- Bolts a side guide's arm to the frame of a roller conveyor for 30 kg bales.
- Conveyor frame: a folded top flange, 40 mm wide and 3 mm thick, with its bend taking the first 6 mm. Two M8 bolts go through it, 23 mm from the web and 70 mm apart along the flange.
- Arm: a 30 x 30 mm square tube with 2 mm wall, welded on top, midway between the bolts. It crosses the flange and reaches inward over a roller.
- Roller: its top is 5 mm higher than the flange, and the arm must not touch it.
- Push from a crooked bale: about 100 N, up to 150 mm from the bolts.
- 60 a year.

Height decides the thickness here. The roller stands 5 mm above the flange, so an 8 mm plate carries the arm over it with 3 mm to spare.

The load hardly matters: 100 N at 150 mm is 15 Nm, or about 210 N on each of two bolts 70 mm apart.

The plate is 30 mm wide, the same as the arm. Centred on the bolt line it covers the flange from 8 to 38 mm, clear of the bend and inside the edge, so it lies flat. At 100 mm long it has 15 mm beyond each hole's centre, and the bolt heads keep 12 mm from the arm for weld and spanner. The 9 mm holes leave a little play for lining up the guide.

Mild steel S235, laser cut with both holes and 4 mm corners, needs no further work before welding.

The model, in FreeCAD:

```python
"""Guide foot."""

import FreeCAD as App
import Part
from FreeCAD import Vector

CLEAR = {4: 4.5, 5: 5.5, 6: 6.6, 8: 9, 10: 11, 12: 13.5, 16: 17.5}
CLEAT_H = 100
CLEAT_PITCH = 70
FENCE = 30
LEAD_FOOT_T = 8


def row(count, pitch):
    return [(k - (count - 1) / 2) * pitch for k in range(count)]


def plate(w, d, t, r, points, hole_d):
    """A rectangular plate on z = 0 with round corners and holes."""
    part = Part.makeBox(w, d, t, Vector(-w / 2, -d / 2, 0))
    corners = [e for e in part.Edges if e.BoundBox.ZLength > t / 2]
    part = part.makeFillet(r, corners)
    holes = [Part.makeCylinder(hole_d / 2, t, Vector(x, y, 0)) for x, y in points]
    return part.cut(holes)


LEAD_FOOT_POINTS = [(0, y) for y in row(2, CLEAT_PITCH)]

result = plate(FENCE, CLEAT_H, LEAD_FOOT_T, 4, LEAD_FOOT_POINTS, CLEAR[8])
Part.show(result)
```
